An operator's console is a folded sheet box 530 mm wide, and each open end needs a side. In side view, start at the heel, where the back begins to lean 18 degrees to the rear. The box's underside is 3 mm above the heel, its desk top 69 mm above it, and its nose 370 mm in front. The back's outer face lies 3 mm inside the leaning line through the heel, and the screen panel runs parallel, 77 mm from that line. The top is 475 mm up the slope. A plate under the box supports it to 250 mm in front of the heel, and an operator may lean on the front edge with 300 N. Stone dust and wet hands are normal. The yearly number is 240.

A side that follows the box exactly would leave thin sheet edges at the ends, where people lean and bump. I let it stand proud instead: 3 mm round most of the outline and 15 mm at the nose. The raised rim covers the edges of the sheets, and gives the weld a corner to sit in.

It is 5 mm S235, cut by laser in one flat piece and powder coated with the welded console. If one side took the whole 300 N, 135 mm beyond the supporting plate, its 72 mm deep front arm would see 300 x 135 / (5 x 72² / 6) = 9 MPa. The thickness is for a solid edge, not for strength.

The two nose corners are rounded to 25 mm, because the operator's body touches them. The box's own corner still lies inside that curve, thanks to the 15 mm. The other corners have 8 or 10 mm.

The part in CadQuery (millimetres):

```python
"""Console cheek."""

import math
import cadquery as cq

RIGHT = cq.Vector(1, 0, 0)
CONSOLE_LEAN = 18
CONSOLE_L = 478
CONSOLE_T = 80
DESK_L = 385
DESK_H = 72
CHEEK_T = 5


def sin(angle):
    return math.sin(math.radians(angle))


def cos(angle):
    return math.cos(math.radians(angle))


SLOPE = cq.Vector(0, sin(CONSOLE_LEAN), cos(CONSOLE_LEAN))
FACING = RIGHT.cross(SLOPE)


def console_point(up, out):
    """A point of the side view: up along the back from the heel, and out toward the operator."""
    return SLOPE * up + FACING * out


def console_corner(out, z):
    """Where a face that lies so far out from the back reaches height z."""
    return console_point((z - out * sin(CONSOLE_LEAN)) / cos(CONSOLE_LEAN), out)


corners = [(cq.Vector(0, 0, 0), 10), (console_point(CONSOLE_L, 0), 8), (console_point(CONSOLE_L, CONSOLE_T), 8), (console_corner(CONSOLE_T, DESK_H), 10),
           (cq.Vector(0, -DESK_L, DESK_H), 25), (cq.Vector(0, -DESK_L, 0), 25)]
part = cq.Workplane("YZ").polyline([(at.y, at.z) for at, radius in corners]).close().extrude(CHEEK_T / 2, both=True)
for at, radius in corners:
    part = part.edges(cq.selectors.NearestToPointSelector(at.toTuple())).fillet(radius)

result = part
```
